Forty robots a year need a case for the three spur gears between a shoulder's motor and its worm. Datum: the worm's axis at the housing's front face; x and y in that face, z forward.

- Housing: 32 mm bore; M4 threads at (−22.5, 1), (19, −20), (5, −50).
- Worm's thrust bearing: 28 mm across, in that bore, ending at z 2; pushes forward with 3.8 kN.
- Worm's shaft: 10 mm, with a key that reaches 6.4 mm from the axis; comes forward to z 20 and carries the first gear. The case goes on over it.
- Gears: 34 mm over the teeth, z 7.5 to 20.5, at (0, 0), (−22.9, −22.3) and (−54, −30). The middle one runs on a pressed-in pin with a 16 mm foot. Set screws in the others, at z 17.5, must be reachable.
- Motor behind the last gear: face at z 0, 16 mm pilot, four M3 on a 22 mm circle.
- Motor's cover: two M3 screws from the front at (−65.3, −10.5) and (−65.3, −49.5).
- Cable clamp: M4 thread facing +y at (31, −9, 8).

A flat lid closes the front. Outdoor use.

Gear centres, the bearing's seat and the motor's pilot must agree closely, so I mill all of them in one block of 6061-T6.

The case is 21 mm deep with a 5 mm floor. Three overlapping bores of 36.5 mm leave 1.25 mm round the gears' teeth, and the outside is an L with rounded corners, which also takes in the screw at (5, −50). An extra pocket removes metal beside the bores.

A 31.96 mm spigot, 5.5 mm long, centres the case in the housing. Inside it a 29 mm recess runs 2 mm into the floor and backs the thrust bearing. That bearing lies outside the triangle of the three M4 screws, so they do not share its 3.8 kN evenly: the most loaded one takes about 2.8 kN and must be well tightened.

Two M4 threaded ways through the side wall let a key reach the gears' set screws, and are plugged afterwards. The cover's screws pass right through the case. A small ear at the edge carries the cable clamp's thread.

The part in OpenSCAD (millimetres):

```openscad
// Gear case. The origin lies on the worm's axis, and Z points forward.

$fn = 96;
EPS = 0.01;

MOTOR_PCD = 22;
HARNESS_EAR = [31, -9, 8];
CASE_DEEP = 21;
CASE_WALL = 5;
CASE_TEETH = 32;
CASE_MOTOR = [-54, -30];  // from the worm's axis, seen from the front
CASE_LINE = [[-81, -30], [-68, -57], [9, -57], [25, -41], [25, 7], [10, 22], [-8, 22], [-21, 16], [-31, -5], [-68, -5]];
CASE_SCREWS = [[-22.5, 1], [19, -20], [5, -50]];
FIN_PCD = 45;
CLEARANCE = [[2.5, 2.9], [3, 3.4], [4, 4.5], [5, 5.5], [6, 6.6]];
PITCH = [[2.5, 0.45], [3, 0.5], [4, 0.7], [5, 0.8], [6, 1], [10, 1.5], [12, 1.5]];
Y = [0, 1, 0];
Z = [0, 0, 1];

function polar(radius, angle) = radius * [cos(angle), sin(angle)];

function ring(pcd, count, start = 0) = [for (k = [0 : count - 1]) polar(pcd / 2, start + 360 * k / count)];

function at_z(z, spots) = [for (spot = spots) [spot.x, spot.y, z]];

function shifted(spots, by) = [for (spot = spots) spot + by];

function heading(v) = atan2(v.y, v.x);

function unit(v) = v / norm(v);

// The arc that rounds a corner, from the side of the corner before it.
function rounded(before, corner, after, radius) =
    let (
        u = unit(before - corner),
        v = unit(after - corner),
        half = acos(u * v) / 2,
        centre = corner + unit(u + v) * radius / sin(half),
        start = heading(corner + u * radius / tan(half) - centre),
        sweep = -sign(cross(u, v)) * (180 - 2 * half),
        steps = ceil($fn * abs(sweep) / 360)
    )
    [for (k = [0 : steps]) centre + polar(radius, start + sweep * k / steps)];

// A polygon; a third number rounds that corner.
module outline(corners, radius = 0) {
    count = len(corners);
    spots = [for (corner = corners) [corner.x, corner.y]];
    polygon([
        for (i = [0 : count - 1])
            let (size = len(corners[i]) > 2 ? corners[i][2] : radius)
            each (size > 0
                ? rounded(spots[(i + count - 1) % count], spots[i], spots[(i + 1) % count], size)
                : [spots[i]])
    ]);
}

// The angle of a tooth of the mate that lies `toward` a gear with a tooth at `angle`.
function meshing(angle, teeth, toward, mate_teeth) =
    toward + 180 + ((toward - angle) * teeth + 180) / mate_teeth;

// Holes whose mouths lie at the spots and look along `out`, a unit vector.
module holes(spots, out, d, depth, lead_in = 0) {
    for (spot = spots)
        translate(spot) rotate([0, acos(out.z), heading(out)]) {
            translate([0, 0, -depth]) cylinder(d = d, h = depth + EPS);
            if (lead_in > 0)
                translate([0, 0, -lead_in])
                    cylinder(r1 = d / 2, r2 = d / 2 + lead_in + EPS, h = lead_in + EPS);
        }
}

// Blind threads, drilled some pitches deeper.
module tapped(spots, out, d, depth, pitches = 3) {
    pitch = lookup(d, PITCH);
    holes(spots, out, d, depth);
    holes(spots, out, d - pitch, depth + pitches * pitch);
}

CASE_IDLER = CASE_MOTOR / 2 + polar(sqrt(pow(CASE_TEETH, 2) - pow(norm(CASE_MOTOR), 2) / 4), heading(CASE_MOTOR) + 90);
CASE_WAY = 153;  // where the set screw of the worm's gear points
IDLER_TOOTH = meshing(CASE_WAY, CASE_TEETH, heading(CASE_IDLER), CASE_TEETH);
PINION_TOOTH = meshing(IDLER_TOOTH, CASE_TEETH, heading(CASE_MOTOR - CASE_IDLER), CASE_TEETH);
TOOTH_STEP = 360 / CASE_TEETH;
PINION_WAY = PINION_TOOTH - TOOTH_STEP * round((PINION_TOOTH + 90) / TOOTH_STEP);
FIN_SCREWS = [for (angle = [120, 240]) polar(FIN_PCD / 2, angle)];

module body() {
    x = HARNESS_EAR.x;
    y = HARNESS_EAR.y;
    z = HARNESS_EAR.z;
    linear_extrude(CASE_DEEP) outline(CASE_LINE, radius = 8.5);
    linear_extrude(z + 5)  // ear for the harness's clamp
        outline([[20, y], [x + 5, y], [x + 5, y - 10, 3], [25, y - 21, 8.5], [25, y - 26], [20, y - 26]]);
    rotate_extrude()
        polygon([[0, -5.5], [31.96 / 2 - 0.3, -5.5], [31.96 / 2, -5.5 + 0.3], [31.96 / 2, EPS], [0, EPS]]);
}

difference() {
    body();
    tapped([HARNESS_EAR], Y, 4, 8);
    holes(at_z(CASE_DEEP, [[0, 0], CASE_IDLER, CASE_MOTOR]), Z, 36.5, CASE_DEEP - CASE_WALL);
    translate([0, 0, CASE_WALL]) linear_extrude(CASE_DEEP)
        outline([[-1, -23], [10, -23], [21, -31], [21, -39], [16, -44], [-1, -44]], radius = 6.2);
    holes([[0, 0, -5.5]], -Z, 29, 7.5);  // seat of the worm's thrust bearing
    holes([[0, 0, CASE_WALL]], Z, 13, CASE_WALL);
    holes(at_z(0, [CASE_MOTOR]), -Z, 16, CASE_WALL + EPS, 0.3);
    holes(at_z(CASE_WALL, [CASE_IDLER]), Z, 16, CASE_WALL + EPS, 0.3);
    holes(at_z(CASE_WALL, shifted(ring(MOTOR_PCD, 4), CASE_MOTOR)), Z, lookup(3, CLEARANCE), CASE_WALL + EPS);
    holes(at_z(CASE_DEEP, CASE_SCREWS), Z, lookup(4, CLEARANCE), CASE_DEEP + EPS);
    holes(at_z(CASE_DEEP, shifted(FIN_SCREWS, CASE_MOTOR)), Z, lookup(3, CLEARANCE), CASE_DEEP + EPS);
    for (way = [[[0, 0], CASE_WAY], [CASE_MOTOR, PINION_WAY]])  // plugged ways to the gears' set screws
        holes(at_z(CASE_DEEP - 3.5, shifted([polar(28, way[1])], way[0])), [each polar(1, way[1]), 0], 4, 12);
}
```
